- Job: closes a quarter-circle opening in the face of a small asteroid rover, and sheds heat from the electronics behind it to space.
- Datum: the frame's inner face, on the rover's axis; x runs along the opening's middle line.
- Frame opening: radius 64 mm, straight sides 0.6 mm inside the two diagonals. M2 threads at (24.8, ±28.1) and (63.0, ±22.9). A twin part meets this one at x = 0.
- Along each straight side stand four antenna clips, held by M1.6 screws from behind. The screws lie 6.5, 22, 53.5 and 59.4 mm along a 45° line from (2, 0), and 2.8 mm inside it. The clips' feet reach 5.8 mm from the diagonal.
- A 1.1 mm cable passes at (13.9, 7.9).
- Free depth behind the datum: 5 mm.
- Heat: 0.5 W at 0 °C. A mirror film, 0.13 mm thick, emissivity 0.8, lines the front; a flat black film covers the back.
- Vacuum; 40 g at launch. Eight a year.

The films do the radiating, so the metal only has to spread heat, close the hole and hold the clips. I mill it from 6061, which conducts well and needs no tooling for eight pieces.

A flange 1.5 mm thick lies against the frame from inside and takes all the screws. Between the two rows of clips I sink a dish 3 mm deep, with a floor of 0.9 mm. This is lighter than a plate of full thickness, and the dished shape is stiffer at launch than a flat floor would be. The dish starts 7.8 mm from the diagonals, 2 mm clear of the clips' feet. Its mouth is about 2,200 mm², which at 0 °C radiates 315 W/m² × 0.8 × 0.0022 = 0.55 W.

The dish's sides run into the floor with a 7.9 mm radius. A ball mill cuts that, and the mirror film meets no sharp corner. Polishing gives the film a smooth bed. The back is flat for the black film, and the whole is 3.9 mm deep.

CAD program (build123d, mm):

```python
"""Radiator."""

import math
from build123d import *

def sin(degrees):
    return math.sin(math.radians(degrees))


def cos(degrees):
    return math.cos(math.radians(degrees))


def polar(radius, azimuth):
    """Azimuths run from -y toward +x."""
    return radius * sin(azimuth), -radius * cos(azimuth)


CLEAR_M16 = 1.8
CLEAR_M2 = 2.2
INNER_RING_R = 70
WINDOW_R = 2.5
RECESS_R = 64
LEAD_HOLE_D = 1.5
VEE_X = 2  # the 45° lines of the antenna clips start this far from the axis
CLIPS_AT = (6.5, 22, 53.5, 59.4)
CLIP_SCREW_V = 2.8
LEDGE_T, FLANGE_OFFSET = 1.5, 5.3
DISH_DEPTH, DISH_OFFSET, DISH_WALL, COVE_R = 3, 7.8, 0.9, 7.9
COVE_INSET = COVE_R - math.sqrt(COVE_R**2 - (COVE_R - DISH_DEPTH) ** 2)
DISH_CORNER_R = 7
FEED_U = 14


def on_arm(u, v, side):
    """A point of the opening: u along a 45° line of clips from (VEE_X, 0), v from it into the opening; side 1 is the line at +y."""
    return VEE_X + (u + v) * cos(45), side * (u - v) * sin(45)


CLIP_HOLES = [on_arm(u, CLIP_SCREW_V, side) for side in (1, -1) for u in CLIPS_AT]
FEED_HOLE = on_arm(FEED_U, CLIP_SCREW_V, 1)  # a face's cable comes through one radiator; the other's hole is potted
FLANGE_SCREW_R, FLANGE_SCREW_AZIMUTHS = 67, (110, 70)
FLANGE_HOLES = [on_arm(36, -3.7, side) for side in (1, -1)] + [polar(FLANGE_SCREW_R, a) for a in FLANGE_SCREW_AZIMUTHS]


def sector(radius, offset, corner_r):
    """A quarter circle about +x whose straight sides lie offset from the diagonals."""
    apex, far = offset / sin(45), 2 * radius
    with BuildSketch() as sketch:
        Polygon((apex, 0), (apex + far, -far), (apex + far, far), align=None)
        Circle(radius, mode=Mode.INTERSECT)
        fillet(sketch.vertices(), corner_r)
    return sketch.sketch


def flange_outline():
    whole = sector(INNER_RING_R, -FLANGE_OFFSET, WINDOW_R)
    with BuildSketch() as sketch:
        add(whole)
        with Locations((0.3, 0)):  # the two radiators of a face meet at x = 0, and each stops 0.3 short of it
            Rectangle(20, 40, align=(Align.MAX, Align.CENTER), mode=Mode.SUBTRACT)
    return sketch.sketch


def dish_outline(grow):
    return sector(RECESS_R - 0.3 + grow, DISH_OFFSET - grow, DISH_CORNER_R + grow)


def dish_hollow(inset):
    outline = dish_outline(COVE_INSET - inset)
    with BuildPart() as dish:
        extrude(outline.moved(Pos(0, 0, inset - DISH_DEPTH)), 2 * COVE_R, dir=(0, 0, 1))
        fillet(dish.edges().group_by(Axis.Z)[0], COVE_R - inset)
    return dish.part


# z = 0 is the ledge, which lies against the frame
flange, belly, hollow = flange_outline(), dish_outline(DISH_WALL), dish_hollow(0)
with BuildPart() as radiator:
    extrude(flange, LEDGE_T, dir=(0, 0, -1))
    extrude(belly, DISH_DEPTH + DISH_WALL, dir=(0, 0, -1))
    add(hollow, mode=Mode.SUBTRACT)
    for holes, d in ((FLANGE_HOLES, CLEAR_M2), (CLIP_HOLES, CLEAR_M16), ([FEED_HOLE], LEAD_HOLE_D)):
        with Locations(*holes):
            Hole(d / 2, LEDGE_T)

result = radiator.part
```
